- Keeps dust and hose water out of a motor's terminal box, between box rim and lid.
- Positions are from the centre of the box.
- Box rim: 101 x 101 mm outside, walls 3 mm thick, with a solid corner column 13.5 mm square at each corner.
- Lid: four round metal stops, 8 mm across, at x and y = ±45 mm, each with a screw through it. They hold the lid 2 mm above the rim.
- The box is a light casting with four small screws, so the seal must need little force.
- It is opened for wiring and closed again with the same gasket.
- 5,000 a year.

Four screws 90 mm apart cannot press a hard gasket evenly along a thin lid. Closed-cell foam needs little force and springs back after the box has been opened. It is 3 mm thick when free, and the stops halt the lid at 2 mm, so it is always squeezed by a third, however hard the screws are pulled.

The strip is 3.5 mm wide along the walls. At each corner it turns inward and runs round the stop on a 4 mm radius, lying on the column. All four screws are then outside the sealed space, and water that creeps along a thread does not reach the terminals. The gasket is cut from sheet in one piece, so there is no glued joint to leak.

CAD program (CadQuery, mm):

```python
"""Lid gasket. It passes inside the lid's four stops"""

import cadquery as cq

SPONGE_T = 3
CORNER_R = 5.5
COLUMN_W = 13.5
GASKET_W = 3.5
BOX_W = 101
LID_STOP_R = 4


def inside_rim(size, wall, column=COLUMN_W):
    """The opening of a rim that has a screw boss in each corner."""
    x, y = size[0] / 2 - column, size[1] / 2 - column
    wide = (
        cq.Workplane("XY")
        .rect(size[0] - 2 * wall, 2 * y)
        .extrude(SPONGE_T)
        .edges("|Z")
        .fillet(1.5)
    )
    tall = (
        cq.Workplane("XY")
        .rect(2 * x, size[1] - 2 * wall)
        .extrude(SPONGE_T)
        .edges("|Z")
        .fillet(1.5)
    )
    # the four corners where the rectangles cross
    inner_corners = cq.selectors.BoxSelector((-x - 1, -y - 1, 0), (x + 1, y + 1, SPONGE_T))
    return (
        wide.union(tall)
        .edges("|Z")
        .edges(inner_corners)
        .fillet(min(column - CORNER_R, CORNER_R))
    )


gasket = inside_rim((BOX_W, BOX_W), 0, CORNER_R + LID_STOP_R).cut(
    inside_rim((BOX_W, BOX_W), GASKET_W)
)

result = gasket
```
